On a robot's suspension arm, this part takes the moving end of the tension spring. The arm is a pair of flat plates, and the part also sets their distance at that end.

Requirements:
- Gap between the plates: 24 mm. Each plate is 6 mm thick with a 9 mm hole on the part's axis.
- An M8 × 16 screw enters from each side.
- The spring's closed eye is of 3.6 mm wire and 15.4 mm inside. It slips on from one end before the second plate is fitted, and must then stay midway between the plates.
- Pull: 89 to 503 N, square to the axis, on every bump.
- The arm swings 25 degrees, and the eye turns a little on the part.
- Used outdoors in mud. Quantity: 800 a year.

Both plates are clamped against this part's ends, so it is exactly 24 mm long. At 13.9 mm across it passes through the spring's eye and gives the plates a shoulder about 2 mm wide round their 9 mm holes. A groove 4.5 mm wide with a 10 mm root keeps the wire in the middle.

Each screw reaches 10 mm into the part, so the two need 20 of its 24 mm. One M8 thread right through is simpler than two blind ones in that length. It leaves a wall of only 1 mm under the groove. Over so short a span that is enough: 503 N × 24 / 4 = 3 N m on a 10/8 mm tube gives about 52 MPa.

The part is turned from free-cutting steel, grooved and tapped in one run, then zinc plated. Half-millimetre chamfers at the ends help the eye on.

The part in FreeCAD (millimetres):

```python
"""Spring pin."""

import FreeCAD as App
import Part
from FreeCAD import Vector

ARM_GAP = 24
SPACER_D = 13.9
HOOK_GROOVE = (10, 4.5)


def grooved(length):
    """A spacer with a groove for a spring's hook."""
    half, (root, width) = length / 2, HOOK_GROOVE
    side = [(SPACER_D - 1, half), (SPACER_D, half - 0.5), (SPACER_D, width / 2), (root, width / 2)]
    return [(d, -z) for d, z in side] + side[::-1]


profile = [(8, -ARM_GAP / 2), *grooved(ARM_GAP), (8, ARM_GAP / 2)]

points = [Vector(d / 2, 0, z) for d, z in profile]
face = Part.Face(Part.makePolygon(points + points[:1]))
piece = face.revolve(Vector(0, 0, 0), Vector(0, 0, 1), 360)

result = piece
Part.show(result)
```
